The hood is the upper shell of a tabletop drawing robot that children handle. Heights are from the table, x and y from the body's axis; the face looks along -y.

- Meets the base at height 60, outer radius 68.5. On the left the base has a lip, radius 66.3 to 67.3, 2.5 high.
- Leaves a round-ended slot open on the right: 11.2 above the seam, end centre at x 3.
- A button, 62.9 across, rises through the top to 168.5; its flange, radius 33.5, must stop at 158.5.
- An eye passes through the front at height 109: a 55 mm disc with ears 65.5 × 17.
- An inner frame, radius 57, hangs from four points at (±40, ±30), height 144. It carries the base and drive too, about 0.5 kg when the robot is lifted by its hood.
- A speaker, 34.8 mm opening, sounds through the back at height 113.
- Survives a 1 m drop in its box; 30,000 a year.

A closed shell with openings on four sides, at 30,000 a year, means injection moulding, and ABS takes the knocks. The wall is 2.2 mm. The side leans in from radius 68.5 at the seam to 63.8 at the shoulder, so the mould lifts straight off the top. Only the eye's opening and the grille need slides.

The eye's opening follows its outline with 0.3 mm all round. The grille is 61 holes of 2.6 mm, which opens about a third of the speaker's area and keeps fingers out.

A 2 mm collar hangs round the button's opening down to 158.5, and the flange stops under it. Four 6 mm bosses reach from the roof to height 144 and take tapping screws, so nothing shows outside. At the seam a rebate, 2.7 high, takes the base's lip with 0.2 mm to spare and leaves 1 mm of wall outside it.

The part in CadQuery (millimetres):

```python
"""Hood."""

import math
import cadquery as cq

WALL = 2.2  # hood and base
PLATE = 2  # inner mouldings
FINE_DRAFT = 0.7  # ribs, bosses and bores
PIN_DRAFT = 0.6  # holes for tapping screws
LEAD_IN = 0.4
PLAY = 0.2  # on the diameter of a moulded running fit
CASE_PILOT = 2.3
CASE_BOSS = 6
SHORT_SCREW = 6.5
BODY_R = 68.5  # at the seam
SEAM_Z = 60
SHOULDER = (63.8, 152)  # corner of the hood's wall and roof
ROOF = (48, 159.8)
CROWN = (31.8, 162.5)  # edge of the button's opening
SHOULDER_EDGE = 7
CROWN_COLLAR_Z = 158.5
LIP_T = 1
LIP_H = 2.5
LIP_GAP = 0.2
SLOT_H = 18
SLOT_X = 3  # centre of the round ends
RIM_T = 2.2
GRILLE_HOLE, GRILLE_PITCH, GRILLE_RINGS = 2.6, 4, 4
EYE_Z = 109
EYE_R = 27.5
EARS = (65.5, 17)
EYE_FACE = 71.5
EYE_BACK = 50
EYE_GAP = 0.3
EYE_EDGE = 0.8
DECK_Z = 142
DECK_SCREW = (40, 30)
SPEAKER_Z, SPEAKER_Y = 113, 55
CLAMP_T = 3


def lean(height, draft=FINE_DRAFT):
    """How far a drafted wall of that height leans."""
    return abs(height) * math.tan(math.radians(draft))


def corners(x, y):
    return [(sx * x, sy * y) for sx in (-1, 1) for sy in (-1, 1)]


DECK_TOP = DECK_Z + PLATE


def turned(*points):
    """A solid about z from the corners (radius, z) of its section."""
    return cq.Workplane("XZ").polyline(points).close().revolve(360, (0, 0, 0), (0, 1, 0))


def boss(d, root, tip, draft=FINE_DRAFT):
    """A round boss, d across at its tip."""
    return turned((0, root), (d / 2 + lean(tip - root, draft), root), (d / 2, tip), (0, tip))


def bore(d, mouth, end, lead=0.3, draft=0):
    """A pin-cored hole with a lead-in at its mouth."""
    step = math.copysign(lead, end - mouth)
    return turned(
        (0, mouth - step),
        (d / 2 + 2 * lead, mouth - step),
        (d / 2, mouth + step),
        (d / 2 - lean(end - mouth, draft), end),
        (0, end),
    )


def pilot_hole(d, mouth, end):
    """A drafted hole for a tapping screw, d across where its thread bites."""
    return bore(d + 2 * lean(SHORT_SCREW / 2, PIN_DRAFT), mouth, end, draft=PIN_DRAFT)


def hood_body(inset=0):
    """The hood's skin, or with an inset the room under it."""
    foot, corner = (BODY_R - inset, SEAM_Z), (SHOULDER[0] - inset, SHOULDER[1] - 0.63 * inset)
    roof, crown = (ROOF[0], ROOF[1] - 1.05 * inset), (CROWN[0], CROWN[1] - inset)
    section = (
        cq.Sketch()
        .segment(crown, (0, crown[1]))
        .segment((0, crown[1]), (0, SEAM_Z))
        .segment((0, SEAM_Z), foot)
        .segment(foot, corner)
        .arc(corner, roof, crown)
        .assemble()
        .vertices(cq.selectors.NearestToPointSelector((*corner, 0)))
        .fillet(SHOULDER_EDGE - inset)
    )
    return cq.Workplane("XZ").placeSketch(section).revolve(360, (0, 0, 0), (0, 1, 0))


def slot_body(height):
    """The round-ended slot that runs from under the eye round the right side to the back."""
    return (
        cq.Workplane("XZ")
        .center(SLOT_X + BODY_R, SEAM_Z)
        .slot2D(2 * BODY_R + height, height)
        .extrude(2 * BODY_R, both=True)
    )


def eye_opening():
    """The eye's outline, a disc with two ears, drafted toward the back."""
    face = cq.Plane(origin=(0, -EYE_FACE, EYE_Z), xDir=(1, 0, 0), normal=(0, 1, 0))
    depth = EYE_FACE - EYE_BACK
    ears = (
        cq.Sketch()
        .rect(EARS[0] + 2 * EYE_GAP, EARS[1] + 2 * EYE_GAP)
        .vertices()
        .fillet(EYE_EDGE + 0.4)
    )
    disc = cq.Workplane(face).circle(EYE_R + EYE_GAP).extrude(depth, taper=FINE_DRAFT)
    return disc.union(cq.Workplane(face).placeSketch(ears).extrude(depth, taper=FINE_DRAFT))


def grille_holes():
    """Rings of holes over the speaker."""
    holes = cq.Workplane("XZ", origin=(0, BODY_R, SPEAKER_Z)).circle(GRILLE_HOLE / 2)
    for ring in range(1, GRILLE_RINGS + 1):
        holes = holes.polarArray(ring * GRILLE_PITCH, 0, 360, 6 * ring).circle(GRILLE_HOLE / 2)
    return holes.extrude(BODY_R - SPEAKER_Y - CLAMP_T)


lap = BODY_R - WALL + LIP_T + LIP_GAP
hood = hood_body().cut(hood_body(WALL))
# collar round the button, and its opening
hood = hood.union(
    turned(
        (0, CROWN_COLLAR_Z),
        (CROWN[0] + PLATE, CROWN_COLLAR_Z),
        (CROWN[0] + PLATE + 0.1, CROWN[1] - WALL / 2),
        (0, CROWN[1] - WALL / 2),
    )
)
hood = hood.cut(
    turned(
        (0, CROWN_COLLAR_Z),
        (CROWN[0] + LEAD_IN, CROWN_COLLAR_Z),
        (CROWN[0] - 0.1, CROWN_COLLAR_Z + LEAD_IN),
        (CROWN[0], CROWN[1]),
        (0, CROWN[1]),
    )
)
# rebate for the base's lip
hood = hood.cut(
    turned(
        (0, SEAM_Z),
        (lap, SEAM_Z),
        (lap - 0.1, SEAM_Z + LIP_H + PLAY),
        (0, SEAM_Z + LIP_H + PLAY),
    )
)
hood = hood.cut(slot_body(SLOT_H + 2 * RIM_T)).cut(eye_opening()).cut(grille_holes())
for x, y in corners(*DECK_SCREW):  # bosses for the head frame
    hood = hood.union(boss(CASE_BOSS, ROOF[1] - WALL, DECK_TOP).translate((x, y, 0)))
    hood = hood.cut(pilot_hole(CASE_PILOT, DECK_TOP, ROOF[1] - 1.5 * WALL).translate((x, y, 0)))

result = hood
```
